Needed 200 times a year, this part encloses and joins a robot's knee motor and reducer, with depths taken from its front face. Inside it holds a bearing of 90 mm diameter at 0 to 10 mm, a ring gear of 87 mm diameter from 10 to 37.5 mm that reacts 347 N m, and a stator of 94 mm diameter at 40 to 61 mm; a rear cap with a 94 mm spigot, a 1 mm O-ring and six M3 screws on 101.5 mm closes it at 64 mm. The thigh takes its front in a 107.2 mm bore, whose floor also keeps the bearing in, with eight M5 screws on 98.5 mm, the hip's cup offers a flat rim from 107.2 to 125 mm at depth 64 with eight M4 threads on 114.5 mm, and a coolant block must draw the stator's heat from the outside on dusty roads.

Everything inside is round and must share one axis, so the housing is turned from 7075, which also conducts the stator's heat. Its bores step outward to both ends. The bearing enters from the front; ring gear and stator enter from behind.

The ring gear is pressed into 22 mm of seat and keyed by four 4 mm radial pins. Each takes 347 / 0.0435 / 4 = 2.0 kN, which is 159 MPa in shear.

The body is 107 mm across, with M5 threads centred in the front wall and 1.75 mm of metal on either side. Between its end bands it is turned down to 103 mm. This leaves 4.5 mm over the stator and gives the coolant block a plain cylinder to bond to. A flange 5 mm thick and 125 mm across meets the hip's cup, and passes its eight M4 screws from the front.

The model, in CadQuery:

```python
"""Knee housing. Its front face lies at z = -0.5, and depths run from there toward -z."""

import cadquery as cq

GAP = 0.5
BOND = 0.05
LEAD_IN = 0.5
BEARING_PRESS = 0.02
PIN_PRESS = 0.02
PITCH = {3: 0.5, 5: 0.8}
FLANK = 2
CAP_BRIM = 4
CORD = 1

OD, WALL = 107, 6
LANDS = (26, 11)
SEAT, RACE = 90, -10.5  # the bearing's seat, and the level of its shoulder
RING_SEAT, RING_FLANGE = 87, 22
RING_PIN, RING_PIN_LEVEL = 4, -28.5
STATOR, CORE, END = 94, -40.5, -64.5
MOUNT = (5, 16, 98.5, 8)  # thread, length, circle, count
CAP_SCREW = (3, 10, 101.5, 6)
KNEE_FLANGE, KNEE_FLANGE_THICK, KNEE_CIRCLE = 125, 5, 114.5
COUPLING_HOLE = 4.5


def section(points):
    """Radius and z round a turned section, from points (diameter, z) or (diameter, z, chamfer)."""
    corners = [cq.Vector(p[0] / 2, p[1]) for p in points]
    out = []
    for before, p, after, point in zip(corners[-1:] + corners[:-1], corners, corners[1:] + corners[:1], points):
        out += [p + (q - p).normalized() * point[2] for q in (before, after)] if len(point) > 2 else [p]
    return [(p.x, p.y) for p in out]


def bolt_circle(body, face, diameter, count):
    """Places on a circle, half a step off the x axis."""
    return body.copyWorkplane(face).polarArray(diameter / 2, 180 / count, 360, count)


def tapped(body, face, screw, grip):
    """Blind tapped holes, with room for the tap's lead and the chips; grip is what the screw passes before its thread."""
    m, length, circle, count = screw
    pitch = PITCH[m]
    lead = 1.5 * pitch + 0.25
    thread = length - grip + lead
    body = bolt_circle(body, face, circle, count).hole(m, thread)
    return bolt_circle(body, face, circle, count).hole(m - pitch, thread + lead)


waist, gland, ring_end = OD - 2 * FLANK, STATOR + 1.6 * CORD, RACE - RING_FLANGE
bore, stator_seat = SEAT - BEARING_PRESS, STATOR + BOND
profile = [
    (bore, -GAP, 0.3),
    (OD, -GAP, LEAD_IN),
    (OD, -LANDS[0]),
    (waist, -LANDS[0]),
    (waist, END + LANDS[1]),
    (OD, END + LANDS[1]),
    (OD, END + KNEE_FLANGE_THICK),
    (KNEE_FLANGE, END + KNEE_FLANGE_THICK, LEAD_IN),
    (KNEE_FLANGE, END, LEAD_IN),
    (gland, END, 0.2),
    (gland, END + 1.35 * CORD),
    (stator_seat, END + 1.35 * CORD, 0.2),
    (stator_seat, CORE),
    (STATOR - 1.5, CORE),
    (STATOR - 1.5, ring_end),
    (RING_SEAT, ring_end, 0.4),
    (RING_SEAT, RACE),
    (bore, RACE),
]
housing = cq.Workplane("XZ").polyline(section(profile)).close().revolve(360, (0, 0, 0), (0, 1, 0))

front = cq.Workplane("XY", origin=(0, 0, -GAP))
back = cq.Workplane(cq.Plane(origin=(0, 0, END), xDir=(1, 0, 0), normal=(0, 0, -1)))

housing = tapped(housing, front, MOUNT, WALL)
housing = bolt_circle(housing, back, KNEE_CIRCLE, 8).hole(COUPLING_HOLE, KNEE_FLANGE_THICK)
housing = tapped(housing, back, CAP_SCREW, CAP_BRIM)

# The four pins that key the ring gear to its housing
for plane in ("YZ", "XZ"):
    pins = cq.Workplane(plane, origin=(0, 0, RING_PIN_LEVEL)).circle((RING_PIN - PIN_PRESS) / 2).extrude(OD, both=True)
    housing = housing.cut(pins)

result = housing
```
